The front idler of a rubber track is held in a sliding fork, which a grease cylinder pushes forward to tension the track. This part is one prong of the fork.

Datum: idler axle centre; x rearward.
- The axle is 40 mm in diameter. Each end is 45.8 mm from the track's middle and tapped M12.
- The idler's hub ends 40 mm from the middle; the frame's wall begins at 58 mm.
- Guides above and below leave a channel 61 mm high, centred on the axle.
- The fork's cross plate, 12 mm thick and 82 mm wide, lies at x = 152 to 164 and is welded between the prongs. The grease cylinder pushes on it 22 mm above the axle's centre.
- The track pulls the axle rearward with up to 20 kN, shared by two prongs.
- The axle must go in from the front, and must not drop out when the track is off.
- Grit and water. 240 a year.

Only 18 mm lies between hub and frame wall, so the prong is a 15 mm plate of S355, laser-cut, with its inner face 41 mm from the middle. At 60 mm high it slides in the 61 mm channel with 0.5 mm at each edge.

The axle bears in a slot milled 5 mm into the inner face and open to the front. The track itself pulls the axle against the slot's closed end. With 4.8 mm of engagement, 10 kN / (40 × 4.8 mm) = 52 MPa, so the screw carries none of the pull.

That M12 screw only keeps the axle in. Its hole is countersunk, because 2 mm to the frame wall leaves no room for a head.

Behind the axle the full 60 × 15 mm section carries the thrust. Pressure and the 5 mm offset together give about 34 MPa. The cylinder pushes 22 mm above the axle, which adds up to 10 kN × 22 mm / (15 × 60² / 6 mm³) = 24 MPa. The sum, about 58 MPa, is a sixth of the steel's yield strength of 355 MPa. The plate runs back to x = 164, flush with the cross plate for welding.

The part in build123d (millimetres):

```python
"""Yoke arm. The track pulls the idler's axle into a seat in the inner face.

z = 0 is that face, 41 mm from the track's middle; z runs outward.
"""

import math
from build123d import *

CLEAR = {3: 3.2, 4: 4.5, 6: 6.6, 8: 9, 10: 11, 12: 13.5, 16: 17.5, 20: 22, 22: 22.5}
SINK_D = 27  # countersink for ISO 10642 M12
PIN = 40
TRACK_PITCH, TRACK_LINKS, SPROCKET_TEETH = 72, 40, 13
SPROCKET_Y = 455
IDLER_Y = SPROCKET_Y - (TRACK_LINKS - SPROCKET_TEETH) / 2 * TRACK_PITCH
FRAME_T = 12
SADDLE_PLAY = 0.2
YOKE_H = 60
YOKE_T = 15
YOKE_BACK = -365
YOKE_NOSE = 38
YOKE_SEAT = 5


def belt(circles, inset=0):
    """The face inside a belt that runs anticlockwise round circles; a negative radius is a hollow, none a corner."""
    circles = [(Vector(*c[:2]), c[2] - inset if len(c) > 2 else 0) for c in circles]
    runs, edges = [], []
    for (a, ra), (b, rb) in zip(circles, circles[1:] + circles[:1]):
        way = (b - a).normalized().rotate(Axis.Z, math.degrees(math.asin((ra - rb) / (b - a).length)))
        out = Vector(way.Y, -way.X)
        runs.append((a + out * ra, b + out * rb, way))
    for (start, end, way), (following, _, _) in zip(runs, runs[1:] + runs[:1]):
        edges.append(Edge.make_line(start, end))
        if (following - end).length > 1e-6:
            edges.append(Edge.make_tangent_arc(end, way, following))
    face = Face(Wire(edges))
    return face if face.normal_at().Z > 0 else -face


def outline(corners):
    """A polygon with rounded corners."""
    spots, circles = [Vector(*c[:2]) for c in corners], []
    for k, corner in enumerate(corners):
        before, after = (spots[k] - spots[k - 1]).normalized(), (spots[(k + 1) % len(spots)] - spots[k]).normalized()
        radius = math.copysign(corner[2], before.cross(after).Z) if len(corner) > 2 else 0
        centre = spots[k] + (before + after).rotate(Axis.Z, 90) * (radius / (1 + before.dot(after)))
        circles.append((centre.X, centre.Y, radius))
    return belt(circles)


def countersunk(spots, plane):
    """Holes for ISO 10642 M12."""
    with Locations(*[plane.location * Pos(*spot) for spot in spots]):
        CounterSinkHole(CLEAR[12] / 2, SINK_D / 2, depth=30, counter_sink_angle=90)


TENSIONER_FRONT = YOKE_BACK + FRAME_T


def yoke_arm_blank():
    with BuildPart() as part:
        extrude(outline([(-YOKE_NOSE, -YOKE_H / 2, 6), (TENSIONER_FRONT - IDLER_Y, -YOKE_H / 2), (TENSIONER_FRONT - IDLER_Y, YOKE_H / 2), (-YOKE_NOSE, YOKE_H / 2, 6)]), YOKE_T)
        countersunk([(0, 0)], Plane.XY.offset(YOKE_T))
    return part.part


r = PIN / 2 + SADDLE_PLAY
with BuildPart() as part:
    add(yoke_arm_blank())
    extrude(belt([(-2 * YOKE_NOSE, 0, r), (-SADDLE_PLAY, 0, r)]), YOKE_SEAT, mode=Mode.SUBTRACT)

result = part.part
```
